- Hand lever for charging a breaker's springs when the supply fails. It stands upright and is pumped forward 80°.
- Datum: pivot axis, and the middle plane of the hexagon on a steel clutch hub. The hexagon is 27 mm across flats and 14 mm long, between round ends of 25 mm that reach 14.3 mm from the datum toward the mechanism and 9 mm outward. The hub must transmit 12 N m.
- The hand should need no more than 80 N.
- Upright, it rests on an 8 mm post 6 mm in front of the axis and 41 mm above it.
- At full stroke it must stop against a ring of 32 mm radius, centred 35 mm behind and 55 mm above the axis.
- It must pass a 40 mm coupling centred 61 mm behind and 12 mm below the axis.
- Upright, it must clear a 59 mm motor centred 7 mm behind and 167 mm above the axis.
- A return spring's bent end, 1.4 mm thick, pushes at 20 mm radius from one side.
- Indoors, 1,500 a year.

12 N m at 80 N needs at least 150 mm of lever. But a hand about 90 mm wide pulls at its own middle: on a grip that ended 182 mm from the pivot, some 137 mm out. That would take about 88 N, 8 N too much. Nor would fingers fit behind the upright grip there, as the motor stands close behind it up to 197 mm above the axis. So the grip ends 292 mm from the pivot, and the whole hand lies above the motor. This puts the hand at 247 mm and brings the force down to about 49 N.

Glass-filled nylon is moulded round the steel hub. The hexagon carries the torque, with 4 mm of plastic outside its flats. The body is 18 mm wide but hollow from both sides: 2.5 mm walls, a 2 mm web in the middle and zigzag ribs of 1.6 mm. Thin walls limit sink marks, and the ribs stiffen the grip against twisting. The mould parts at the middle plane, with 0.5° of draft each way.

The rear edge curves to meet the post, and clears the motor by about 6 mm. A lug reaching 41 mm from the axis meets the ring at full stroke and still passes the coupling, by under 1 mm. Six spokes stiffen the hub's rim, and the return spring pushes on one of them.

The model, in CadQuery:

```python
"""Handle."""

import math
import cadquery as cq


def polar(centre, radius, angle):
    return (centre[0] + radius * math.cos(math.radians(angle)), centre[1] + radius * math.sin(math.radians(angle)))


def heading(start, end):
    return math.degrees(math.atan2(end[1] - start[1], end[0] - start[0]))


def about(centre, place):
    """A place, counted from a pivot."""
    return (place[0] - centre[0], place[1] - centre[1])


def swung(centre, own, angle):
    """Where a point of a lever lies when the lever stands at an angle on its pivot."""
    return polar(centre, math.hypot(*own), heading(AXIS, own) + angle)


def meet(a, from_a, b, from_b):
    """The place at these distances from a and b, to the left of the way from a to b."""
    apart = math.dist(a, b)
    return polar(a, from_a, heading(a, b) + math.degrees(math.acos((from_a**2 + apart**2 - from_b**2) / (2 * from_a * apart))))


def width(span):
    return span[1] - span[0]


AXIS = (0, 0)
END_PLAY = 0.2
DRAFT = 0.5
MOULD_FILLET = 0.6
PLATE_T = 5
INNER = 47.5
OUTER = INNER + PLATE_T
BUSH_FLANGE = (23, 4)
BUSH_END = OUTER + BUSH_FLANGE[1]
MAIN = (60, 134)
MODULE = 1.5
GEAR_Z = 75
LOWER_Z = 12
LOWER_ANGLE = 238
LOWER = polar(MAIN, MODULE * (GEAR_Z + LOWER_Z) / 2, LOWER_ANGLE)
BAND_R = 32
HANDLE_X, HANDLE_HUB_R, HANDLE_WALL, HANDLE_WEB, HANDLE_RIB, HANDLE_RIBS = (62, 80), 25, 2.5, 2, 1.6, 19
HANDLE_TOP, HANDLE_TOP_R, HANDLE_BELLY, HANDLE_NECK = (-42.7, 280), 8.5, (-36.5, 70), (-5.5, 18)  # from the hub; the whole hand lies above the motor
HANDLE_INSERT, HANDLE_INSERT_X = 27, (-7, 7)  # the hub's hexagon, across flats and from the handle's middle
HANDLE_HUB_D, HANDLE_HUB_X = 25, (BUSH_END + END_PLAY - sum(HANDLE_X) / 2, width(HANDLE_X) / 2)  # its round ends
HANDLE_SPOKE = 25  # the angle of the first of six round the hub
HANDLE_POST, HANDLE_POST_D, HANDLE_SWING = (19, 120), 8, 80
LUG_REACH, LUG_ROOT_R, LUG_TIP_R = 35, 16, 6  # it passes the coupling of 40
HANDLE_LUG = swung(AXIS, about(LOWER, meet(MAIN, BAND_R + LUG_TIP_R, LOWER, LUG_REACH)), -HANDLE_SWING)


def side(x=0):
    return cq.Plane((x, 0, 0), (0, 1, 0), (1, 0, 0))


def arc(*places):
    return cq.Edge.makeThreePointArc(*[cq.Vector(*place) for place in places])


def slab(wire):
    """A flat piece, 1 thick, on which an outline is worked out."""
    return cq.Workplane("XY").add(wire).toPending().extrude(1)


def disc(radius):
    return cq.Workplane("XY").circle(radius).extrude(1)


def web(a, ra, b, rb):
    """A flat lever: two circles, each a place and a radius, joined by tangents."""
    way, spread = heading(a, b), math.degrees(math.acos((ra - rb) / math.dist(a, b)))
    return (
        cq.Workplane("XY")
        .moveTo(*polar(a, ra, way - spread))
        .lineTo(*polar(b, rb, way - spread))
        .threePointArc(polar(b, rb, way), polar(b, rb, way + spread))
        .lineTo(*polar(a, ra, way + spread))
        .threePointArc(polar(a, ra, way + 180), polar(a, ra, way - spread))
        .close()
        .extrude(1)
    )


def drafted(wire, height, x=0):
    """A moulded block that stands on the side plane at x and narrows by the draft."""
    end = wire.offset2D(-height * math.tan(math.radians(DRAFT)), "intersection")[0]
    block = cq.Solid.makeLoft([wire, end.moved(cq.Location((0, 0, height)))], True)
    return block.moved(cq.Location(side(x)))


def handle_insert():
    hexagon = (
        cq.Workplane(side(HANDLE_INSERT_X[0]))
        .polygon(6, HANDLE_INSERT / math.cos(math.radians(30)))
        .extrude(width(HANDLE_INSERT_X))
    )
    return (
        cq.Workplane(side(HANDLE_HUB_X[0]))
        .circle(HANDLE_HUB_D / 2)
        .extrude(width(HANDLE_HUB_X))
        .union(hexagon)
        .edges("%CIRCLE")
        .filter(lambda edge: any(abs(edge.Center().x - x) < 0.001 for x in HANDLE_INSERT_X))
        .fillet(0.4)
    )


half = width(HANDLE_X) / 2
post = about(LOWER, HANDLE_POST)
front_start, front_end = polar(AXIS, HANDLE_HUB_R - 0.1, 190), polar(HANDLE_TOP, HANDLE_TOP_R, 180)
back_end = polar(HANDLE_TOP, HANDLE_TOP_R, 0)
front = arc(front_start, HANDLE_BELLY, front_end)
back = arc(HANDLE_NECK, polar(post, HANDLE_POST_D / 2, 192), back_end)  # rests on the post
grip = cq.Wire.assembleEdges(
    [
        cq.Edge.makeLine(cq.Vector(*front_start), cq.Vector(*HANDLE_NECK)),
        back,
        arc(back_end, polar(HANDLE_TOP, HANDLE_TOP_R, 90), front_end),
        front,
    ]
)
zigzag = [
    (back.positionAt(k / HANDLE_RIBS) if k % 2 else front.positionAt(0.06 + 0.94 * k / HANDLE_RIBS)).toTuple()[:2]
    for k in range(HANDLE_RIBS + 1)
]

outline = (
    slab(grip)
    .union(disc(HANDLE_HUB_R))
    .union(web(AXIS, LUG_ROOT_R, HANDLE_LUG, LUG_TIP_R))  # meets the ring at the end of the stroke
    .faces("<Z")
    .val()
    .outerWire()
)
corners = [
    min(outline.Vertices(), key=lambda vertex: (vertex.Center() - cq.Vector(*place)).Length)
    for place in (front_start, HANDLE_NECK)
]
outline = outline.fillet2D(6, corners)

pockets = slab(grip.offset2D(-HANDLE_WALL)[0])
for a, b in zip(zigzag, zigzag[1:]):
    pockets = pockets.cut(web(a, HANDLE_RIB / 2, b, HANDLE_RIB / 2))
pockets = (
    pockets.union(web(AXIS, LUG_ROOT_R - HANDLE_WALL, HANDLE_LUG, LUG_TIP_R - HANDLE_WALL))
    .cut(disc(HANDLE_HUB_R - HANDLE_WALL + HANDLE_RIB))
    .union(disc(HANDLE_HUB_R - HANDLE_WALL))
)
spokes = cq.Workplane("XY").rect(2 * (HANDLE_HUB_R - HANDLE_WALL + 1), HANDLE_RIB).extrude(1)  # two in line
for k in range(3):
    pockets = pockets.cut(spokes.rotate((0, 0, 0), (0, 0, 1), HANDLE_SPOKE + 60 * k))
pockets = pockets.cut(disc(HANDLE_INSERT / 2 + 4))
rounded = [
    face.outerWire().offset2D(-MOULD_FILLET)[0].offset2D(MOULD_FILLET)[0]
    for face in pockets.faces("<Z").vals()
    if face.Area() > 15
]

cores = (
    cq.Workplane(obj=cq.Compound.makeCompound([drafted(wire, half - HANDLE_WEB / 2, -half) for wire in rounded]))
    .faces(">X")
    .edges()
    .fillet(HANDLE_RIB / 4)
)
handle = (
    cq.Workplane(obj=drafted(outline, half))
    .faces(">X")
    .edges()
    .fillet(HANDLE_WALL / 2)
    .mirror("YZ", union=True)
    .cut(cores)
    .cut(cores.mirror("YZ"))
    .cut(handle_insert())
)

result = handle
```
